Between the two taper roller bearings of a puffing cannon's barrel shaft we need a part that keeps their inner rings 139 mm apart and gives the barrel lock something to hold. Datum: the front face of the rear bearing's inner ring.

- The shaft is 85 mm across. A key, 14 mm wide, stands 3.5 mm proud of it from 70 to 110.
- The inner rings are 114 mm across on the facing sides. Nothing but the inner rings may be touched.
- The lock pin points at the axis, 56 mm from the datum and a quarter turn anticlockwise from the key, seen from the front. It is 11.9 mm thick, with a 60° cone down to a 5 mm tip. Withdrawn, its tip is 50.5 mm from the axis; locked, 44 mm.

The shot's thrust, about 10 kN, passes from ring to ring. A person leaning on the barrel's handwheel twists it with 49 Nm while it is locked. Greased, up to 200 °C. Quantity: 100 a year.

One tube can space the rings and hold the lock. It is C45, bored from thick tube and blackened, 139 mm long. The bore is 85.1 mm, so it slides along the shaft. The outside is 100 mm: smaller than the inner rings, and 0.5 mm clear of the withdrawn pin.

The wall is then 7.45 mm. Thrust hardly loads it: 10,000 / 2,170 mm² = 4.6 MPa.

The pin's seat is a 60° cone, 13 mm wide at the surface, that narrows to a 6 mm hole. The cone guides the pin in when the barrel stands slightly off, and a twist on the barrel helps the pin out again. The 49 Nm puts only about 1 kN on it.

A keyway, 14 mm wide, is broached from end to end, because the sleeve must pass over the key. It leaves 3.7 mm of wall in the middle and 3.2 mm at its corners. The seat lies a quarter turn away, where the wall is whole.

CAD program (CadQuery, mm):

```python
"""Shaft sleeve."""

import cadquery as cq

KEY_W = 14
KEY_H = 9
KEY_SUNK = 5.5
HOOD_X = 320
HOUSING_L = 185
HOUSING_X = HOOD_X - HOUSING_L
BEARING_BORE = 85
BEARING_W = 23
REGISTER = 2
BEARINGS_X = HOUSING_X + REGISTER
TOWER_X = -104
LOCK_HOLE_AT = HOOD_X + TOWER_X - BEARINGS_X - BEARING_W
LOCK_CONE = 60
LOCK_HOLE = 6
LOCK_MOUTH = 13
SHAFT_COLLAR = 100


def turned(outside, inside, length, edge=1):
    """A round piece on z = 0, from its diameters and length; its ends are chamfered."""
    return (
        cq.Workplane("XY")
        .circle(outside / 2)
        .circle(inside / 2)
        .extrude(length)
        .faces("<Z or >Z")
        .edges()
        .chamfer(edge)
    )


def keyway_top(d):
    return d / 2 + KEY_H - KEY_SUNK + 0.3


def keyway(hub, top, width=KEY_W):
    """Cuts a keyway through the +x side of a hub."""
    return hub.cut(cq.Workplane("XY").box(top, width, 300, centered=(False, True, True)))


length = HOUSING_L - 2 * BEARING_W
part = turned(SHAFT_COLLAR, BEARING_BORE + 0.1, length)
part = keyway(part, keyway_top(BEARING_BORE))
part = (
    part.copyWorkplane(cq.Workplane("ZX", origin=(0, SHAFT_COLLAR / 2, 0)))
    .pushPoints([(LOCK_HOLE_AT, 0)])
    .cskHole(LOCK_HOLE, LOCK_MOUTH, LOCK_CONE, depth=SHAFT_COLLAR / 2)
)

result = part
```
